Two a year of a mounting for a laser scanner, its circuit board and a hood, at the front of a vehicle that carries an animal. Food and liquid fall on it.

The datum is the scanner's axis; x is across, y to the rear, in mm.

- Below: two 10 mm square bars along y, centred on x = ±60, their front ends at y = -39. They have 4.5 mm holes at y = -31 and 63, for M4 x 14 screws from underneath.
- Scanner, 190 g, head 70 mm across: legs at (±24, -19) and (±19, 46), threaded M3 from below, 8 deep.
- Board: M3 standoffs at (-72.5, -22.5) and (-43.5, 26.5), with 6 mm studs.
- Hood: 154 wide, its back at y = 69, fixed by 2.9 mm tapping screws from below at (±70, 43) and (±70, 57).

All of it should come off the bars as one unit.

One flat plate can carry all three items, and then four screws free the lot. It measures 164 x 114 mm with 6 mm corners. That takes in the 154 mm hood with 5 mm to spare on each side, and reaches 6 mm ahead of the scanner's head.

The thickness follows from the bar screws. An M4 x 14 has 4 mm left after the bar, one diameter of thread. A 4.76 mm plate takes that in full, and the screw's end stays below the top surface. So the bar holes are tapped M4 and need no nuts among the electronics. The standoff holes are tapped M3. The eight holes for scanner and hood are 3.4 mm clearance, since those screws come from below.

Aluminium 6061 taps well and weighs about 0.24 kg at this size. The plate is laser cut, tapped and black anodised against the spills.

CAD program (build123d, mm):

```python
"""Scanner plate, drawn about its middle with its underside on z = 0; the scanner's axis is at y = -16.

SCAN_Y, SCAN_PLATE_Y, HOOD_Y, NOSE_BAR_SCREWS and the y of SCAN_BOARD_AT count from the vehicle's drive axle.
"""

from build123d import *

SIDES = (1, -1)  # left, right
CLEAR = {2.5: 2.9, 3: 3.4, 4: 4.5, 5: 5.5, 6: 6.6, 8: 9}
NOSE_BAR_X = 60
NOSE_BAR_SCREWS = (-382, -476)
SCAN_Y, SCAN_PLATE, SCAN_PLATE_Y = -445, (164, 114, 4.76), -429
SCAN_LEGS = [(s * x, y) for s in SIDES for x, y in ((24, -19), (19, 46))]
HOOD_Y = -376
HOOD_SCREWS = [(s * 70, y) for s in SIDES for y in (-12, -26)]
SCAN_BOARD_AT = (-58, -443)
SCAN_BOARD_HOLES = [(-14.5, -24.5), (14.5, 24.5)]


def shifted(origin, spots):
    return [(origin[0] + x, origin[1] + y) for x, y in spots]


SCAN_PLATE_HOLES = {CLEAR[3]: shifted((0, SCAN_Y - SCAN_PLATE_Y), SCAN_LEGS) + shifted((0, HOOD_Y - SCAN_PLATE_Y), HOOD_SCREWS)}
SCAN_PLATE_TAPS = {4: [(s * NOSE_BAR_X, y - SCAN_PLATE_Y) for s in SIDES for y in NOSE_BAR_SCREWS], 3: shifted((SCAN_BOARD_AT[0], SCAN_BOARD_AT[1] - SCAN_PLATE_Y), SCAN_BOARD_HOLES)}


def drilled_plate(w, h, t, corner, holes):
    with BuildPart() as plate:
        with BuildSketch():
            RectangleRounded(w, h, corner)
            for d, spots in holes.items():
                with Locations(*spots):
                    Circle(d / 2, mode=Mode.SUBTRACT)
        extrude(amount=t)
    return plate.part


result = drilled_plate(*SCAN_PLATE, 6, SCAN_PLATE_HOLES | SCAN_PLATE_TAPS)
```
